One end of a moving bridge rides on this carriage, which also carries its drive. Datum: centre of the top face, z up.

- Four ball blocks, 61.4 by 34, at x ±108, y ±49, tops at z −12; M4 at 26 by 26. The track's top is at z −37.
- Beam, 140 wide, on z 0 at x −57: M6 at x −87 and −27, y ±20; 6 mm dowels at y ±45.
- Gearbox plate, 94 by 124, at (67, 6): M5 at 78 by 110. Its 50.7 mm pinion passes down.
- Backlash tab on the face y +70: M4 at x 58 and 76, z −6.
- Bellows flanges: M4 at x ±135, y 0 and ±45.
- Limit switches beneath: M3 at x ±119, y 16 and 26; their leads run under the deck in three clips, M3 at (−50, 3), (17, −2) and (54, 48), and go up at (19.5, −61).
- Earth lead on the face y +70: M5 at x 20, z −6.
- An absorber meets each end, x ±143, at y −2, z −27, with 2 kN.
- 80 a year.

Beam and gearbox plate stand side by side on the deck with 7 mm between them. With the blocks beneath, that fills a length of 286 mm.

I mill it from 6061 plate: the deck first, then a channel from below. This leaves a 12 mm deck and two thin skirts. The skirt at y −66 is the datum that two blocks are pressed against. The other stands 0.5 mm clear of its blocks, so they can settle on their own guide.

A 60 mm window lets the pinion through and leaves it room to be moved into mesh.

A lug 20 mm square hangs under each end to meet the absorber. 2 kN acts 15 mm below the deck: 30 N m on 1,333 mm³ is 23 MPa. The lugs stop 1 mm above the track.

CAD program (CadQuery, mm):

```python
"""Gantry carriage."""

import math
import cadquery as cq

TRACK_W = 140
GUIDE_Y = 49
BLOCK_W = 34
BLOCK_HOLES = 26
PINION_Y = 6
DECK_T, SKIRT_T, CARRIAGE_H = 12, 3.5, 36
SKIRTS = (-GUIDE_Y - BLOCK_W / 2, TRACK_W / 2 - SKIRT_T)  # their inner faces; the first is the datum of two ball blocks
LENGTH, BLOCK_X, DRIVE_X, EARTH_X = 286, 108, 67, 20
LEAD_HOLE_AT = (19.5, -61)
CLIPS = [(-50, 10, 0), (54, 41, 180), (24, -2, 270)]
CLIP_REACH = 7
PINION_WINDOW, LEAD_HOLE = 60, 9
BEAM_X, BEAM_BOLTS, BEAM_DOWELS = -57, (60, 40), 90  # the beam's seat on a gantry carriage
STRIKER, STRIKER_Y = 20, -2  # lug under each end of a carriage
SWITCH_HOLES = 10
SWITCH_Y = 21
SWITCH_INSET = 20
SWITCH_SCREW = -4
FLANGE_SCREW = 8
FLANGE_PITCH = 45
PLATE_SCREWS = (78, 110)
TAB_SCREWS = 18
COARSE = {3: 0.5, 4: 0.7, 5: 0.8, 6: 1, 12: 1.75}
CLEARANCE = {3: 3.4, 4: 4.5, 5: 5.5, 6: 6.6, 12: 14}
COUNTERBORE = {3: 6.5, 4: 8, 5: 9.5, 6: 11, 12: 20}
LEAD_IN = 0.5
DOWEL_TIGHT = 5.98
UP = (0, 0, 1)
DOWN = (0, 0, -1)
NORTH = (0, 1, 0)
SOUTH = (0, -1, 0)


def pin(d, way, depth):
    return cq.Solid.makeCylinder(d / 2, depth, cq.Vector(0, 0, 0), cq.Vector(*way))


def tapped(d, points, way, depth, through=False):
    """A blind thread's core runs three pitches on."""
    tool = pin(d, way, depth)
    if not through:
        tool = tool.fuse(pin(d - COARSE[d], way, depth + 3 * COARSE[d])).clean()
    return points, tool


def cleared(screw, points, way, depth, sink):
    return points, pin(CLEARANCE[screw], way, depth).fuse(pin(COUNTERBORE[screw], way, sink)).clean()


def drilled(d, points, way, depth):
    return points, pin(d, way, depth)


def reamed(d, points, way, depth):
    lead_in = cq.Solid.makeCone(d / 2 + LEAD_IN, d / 2, LEAD_IN, cq.Vector(0, 0, 0), cq.Vector(*way))
    return points, pin(d, way, depth).fuse(lead_in).clean()


def cut_holes(body, holes):
    """Cuts a table of holes in the body."""
    for points, tool in holes.values():
        body = body.cut(cq.Workplane("XY").pushPoints(points).eachpoint(lambda loc: tool.moved(loc)))
    return body


def row(count, pitch, middle=0):
    return [middle + (k - (count - 1) / 2) * pitch for k in range(count)]


def grid(dx, dy, z, x=0, y=0):
    return [(u, v, z) for u in row(2, dx, x) for v in row(2, dy, y)]


def block_screws(x, y, z):
    return [p for u, v, _ in grid(2 * x, 2 * y, 0) for p in grid(BLOCK_HOLES, BLOCK_HOLES, z, u, v)]


def switch_screws(across):
    return [
        (side * (LENGTH / 2 - SWITCH_INSET + SWITCH_SCREW), v, 0)
        for side in (-1, 1)
        for v in row(2, SWITCH_HOLES, across)
    ]


def clip_seats():
    """Under the deck, at the clips' screws."""
    return [
        (x + CLIP_REACH * math.sin(math.radians(heading)), y - CLIP_REACH * math.cos(math.radians(heading)), -DECK_T)
        for x, y, heading in CLIPS
    ]


HOLES = {
    "block screws": cleared(4, block_screws(BLOCK_X, GUIDE_Y, 0), DOWN, DECK_T, 4.5),
    "gearbox plate": tapped(5, grid(*PLATE_SCREWS, 0, DRIVE_X, PINION_Y), DOWN, DECK_T, True),
    "bellows flanges": tapped(4, [(x, y, 0) for x in row(2, LENGTH - 2 * FLANGE_SCREW) for y in row(3, FLANGE_PITCH)], DOWN, 7.5),
    "switch leads": drilled(LEAD_HOLE, [(*LEAD_HOLE_AT, 0)], DOWN, DECK_T),
    "switches": cleared(3, switch_screws(SWITCH_Y), DOWN, DECK_T, 3.5),
    "lead clips": tapped(3, clip_seats(), UP, 7),
    "jack tab": tapped(4, [(x, TRACK_W / 2, -DECK_T / 2) for x in row(2, TAB_SCREWS, DRIVE_X)], SOUTH, 11),
    "earth screw": tapped(5, [(EARTH_X, TRACK_W / 2, -DECK_T / 2)], SOUTH, 14),
    "beam bolts": tapped(6, grid(*BEAM_BOLTS, 0, BEAM_X), DOWN, DECK_T, True),
    "dowels": reamed(DOWEL_TIGHT, [(BEAM_X, y, 0) for y in row(2, BEAM_DOWELS)], DOWN, DECK_T),
    "side screw": tapped(5, [(-65, -TRACK_W / 2, -DECK_T / 2)], NORTH, 14),
}

channel = (
    cq.Workplane("XY", origin=(0, sum(SKIRTS) / 2, -DECK_T))
    .rect(LENGTH, SKIRTS[1] - SKIRTS[0])
    .extrude(DECK_T - CARRIAGE_H)
)
strikers = (
    cq.Workplane("XY")
    .pushPoints([(x, STRIKER_Y) for x in row(2, LENGTH - STRIKER)])
    .rect(STRIKER, STRIKER)
    .extrude(-CARRIAGE_H)
)
window = cq.Workplane("XY", origin=(DRIVE_X, PINION_Y, 0)).circle(PINION_WINDOW / 2).extrude(-CARRIAGE_H)

part = (
    cq.Workplane("XY")
    .rect(LENGTH, TRACK_W)
    .extrude(-CARRIAGE_H)
    .cut(channel)
    .union(strikers)
    .cut(window)
)

result = cut_holes(part, HOLES)
```
